- Upper half of the gearbox that turns a robot vacuum's side brush; it carries the motor on top, shaft down.
- Datum: the brush's axis at the motor's face, x toward the motor, z down; mm.
- Motor at x = 38: flat can 32 across, 6.3 spigot, two M3 holes 17 apart.
- Gear pins, 2 mm, at x = 26.5 and 15. Their gears are 17.7 across and start at z = 2.5 and 6.
- Output gear, 24.7 across, starts at z = 9.5. Its stub runs in a bronze bush 8 across and 4 long.
- A flat cover, 2 thick, closes it at z = 13.5. Its lip enters the case's rounded ends by 0.8, with 0.1 to spare all round, and its holes steady the pins' lower ends.
- Chassis bosses under that cover at (−19.3, 0) and (14, ±19.3), for 2.9 × 9.5 screws.
- Peak torque at the brush 0.08 N m; motor 44 g.
- 200,000 a year.

Three bosses are given, so the same three screws can close the gearbox and mount it. Each passes an ear of this case and the cover beneath. The ears are only 1.6 mm thick, which leaves 9.5 − 1.6 − 2 = 5.9 mm of screw in the boss, about 3.5 mm of it full thread behind the point. The load allows it: 80 N mm at 19.3 mm is about 4 N, and that only pushes sideways. What pulls on the thread is the motor, whose 0.43 N hangs 24 mm beyond the two screws at x = 14; over the 33.3 mm from them to the third screw, that makes 0.3 N.

The case is an injection-moulded ABS cup with rounded ends of radius 15.8 and 2 mm walls, 1.4 mm clear of the output gear. Bosses of rising height carry the gears with 0.2 mm of end play on this side and as much at the cover, and the tallest holds the bush in a press seat with a lead-in. Everything inside faces the open rim, so the mould needs no slides.

The hole for the pin nearest the motor runs right through, since the motor's face closes it. The other is blind, with a small pad outside to keep its floor thick enough.

The model, in FreeCAD:

```python
"""Brush gear case."""

import math

import FreeCAD as App
import Part
from FreeCAD import Vector

SIDES = (1, -1)
DRAFT = 1
WALL, LEAD_IN = 2, 0.3
COVE, ROOT = WALL / 2, WALL / 4  # inside radii between walls, and at the roots of ribs and bosses
CLEAR = 3.3
FINE = 0.5
PINION = 12
WHEEL = 34
BRUSH_OUT = 48
LEVEL = 3.5
FIRST_LEVEL = 2.5
END_PLAY = 0.2
STAGE = FINE * (PINION + WHEEL) / 2
BRUSH_PINS = [FINE * (PINION + BRUSH_OUT) / 2 + k * STAGE for k in (1, 0)]
BRUSH_SPAN = BRUSH_PINS[0] + STAGE
PIN_D = 2
PIN_SEAT = 0.1
MOTOR_HOLES = 17
STUB_D = 6
BUSH_WALL = 1
BUSH_L = 4
BRUSH_CASE_R = 15.8
BRUSH_SPLIT = 13.5
BRUSH_SCREWS = [(-19.3, 0), (14, 19.3), (14, -19.3)]
BRUSH_EAR = 1.6


def lean(height, degrees):
    return height * math.tan(math.radians(degrees))


def pill(length, width, at, turn, z):
    """The outline of a slot at height z."""
    angle = math.radians(turn)
    along = Vector(math.cos(angle), math.sin(angle), 0)
    across = Vector(-math.sin(angle), math.cos(angle), 0)
    half, r = (length - width) / 2, width / 2

    def point(u, v):
        return Vector(at[0], at[1], z) + along * u + across * v

    return Part.Wire([
        Part.LineSegment(point(-half, -r), point(half, -r)).toShape(),
        Part.Arc(point(half, -r), point(half + r, 0), point(half, r)).toShape(),
        Part.LineSegment(point(half, r), point(-half, r)).toShape(),
        Part.Arc(point(-half, r), point(-half - r, 0), point(-half, -r)).toShape(),
    ])


def drafted(length, width, at, turn, z0, z1, draft=DRAFT, r=0):
    """A slot at z0, drawn to z1 and narrowing by the draft on its way. r rounds its edge at z1."""
    inset = 2 * lean(abs(z1 - z0), draft)
    solid = Part.makeLoft([
        pill(length, width, at, turn, z0),
        pill(length - inset, width - inset, at, turn, z1),
    ], True, True)
    if r:
        rim = [e for e in solid.Edges if all(abs(v.Z - z1) < 1e-5 for v in e.Vertexes)]
        solid = solid.makeFillet(r, rim)
    return solid


def cove(solid, at, z, r):
    """Rounds the inside corner at the root of a round post."""
    root = [e for e in solid.Edges
            if isinstance(e.Curve, Part.Circle) and len(e.Vertexes) == 1
            and e.CenterOfMass.distanceToPoint(Vector(at[0], at[1], z)) < 1e-3]
    return solid.makeFillet(r, root)


def posts(places, d, z0, z1, draft=DRAFT):
    """Round posts, d across at z0 and narrowing toward z1."""
    height, way = abs(z1 - z0), Vector(0, 0, math.copysign(1, z1 - z0))
    if draft:
        return [Part.makeCone(d / 2, d / 2 - lean(height, draft), height, Vector(x, y, z0), way) for x, y in places]
    return [Part.makeCylinder(d / 2, height, Vector(x, y, z0), way) for x, y in places]


def holes(solid, places, d, z0, z1, draft=0):
    return solid.cut(posts(places, d, z0, z1, draft))


def bores(solid, places, d, mouth, floor, draft=0, lead=LEAD_IN):
    """Holes with a lead-in chamfer at the mouth."""
    solid = holes(solid, places, d, mouth, floor, draft)
    return holes(solid, places, d + 2 * lead, mouth, mouth + math.copysign(1.2 * lead, floor - mouth), 45)


CENTRE = [(0, 0)]


def level(k):
    """Where the wheel of a gear train's k-th stage starts, from the motor's face."""
    return FIRST_LEVEL + k * LEVEL


def case_body(span, r, z0, z1, edge):
    return drafted(span + 2 * r, 2 * r, (span / 2, 0), 0, z0, z1, r=edge)


def bush_seat(solid, shaft, mouth, end):
    """A lead-in, the press seat and its shoulder, and room for the shaft beyond."""
    way, d = math.copysign(1, end - mouth), shaft + 2 * BUSH_WALL
    solid = holes(solid, CENTRE, d + 0.4, mouth, mouth + way * 1.2, 12)
    solid = holes(solid, CENTRE, d - 0.06, mouth, mouth + way * BUSH_L)
    return holes(solid, CENTRE, shaft + 0.8, mouth, end, DRAFT)


def gear_cup(ears, span, r, depth, pins):
    """The half of a gear case that carries the motor, the gear pins and the output shaft's inner bearing."""
    solid = case_body(span, r, depth, 0, 1.2).fuse(ears).removeSplitter()
    solid = solid.cut(case_body(span, r - WALL, depth, WALL, COVE)).removeSplitter()
    for k, u in enumerate(pins):
        solid = solid.fuse(posts([(u, 0)], 4.2, level(k) - END_PLAY, WALL, -DRAFT)).removeSplitter()
        if k:  # the motor's face closes the first pin's hole
            solid = cove(solid, (u, 0), WALL, ROOT)
            solid = solid.fuse(posts([(u, 0)], 4.6, 0, -0.7)).removeSplitter()
        solid = bores(solid, [(u, 0)], PIN_D - 0.03, level(k) - END_PLAY, PIN_SEAT if k else 0)
    top = level(len(pins)) - END_PLAY
    solid = solid.fuse(posts(CENTRE, STUB_D + 5.2, top, WALL, -DRAFT)).removeSplitter()
    solid = cove(solid, CENTRE[0], WALL, ROOT)
    solid = bush_seat(solid, STUB_D, top, WALL)
    solid = holes(solid, [(span, 0)], 6.5, 0, WALL)
    return holes(solid, [(span, s * MOTOR_HOLES / 2) for s in SIDES], CLEAR, 0, WALL)


def brush_ears(z0, z1):
    ears = []
    for u, v in BRUSH_SCREWS:
        at = (u + 1.8 * (v == 0), v - math.copysign(1.8, v) * (v != 0))
        ear = drafted(11.6, 8, at, 90 * (v != 0), z0, z1)
        ears.append(holes(ear, [(u, v)], CLEAR, z0, z1))
    return ears


case = gear_cup(brush_ears(BRUSH_SPLIT, BRUSH_SPLIT - BRUSH_EAR), BRUSH_SPAN, BRUSH_CASE_R, BRUSH_SPLIT, BRUSH_PINS)

result = case.removeSplitter()
Part.show(result)
```
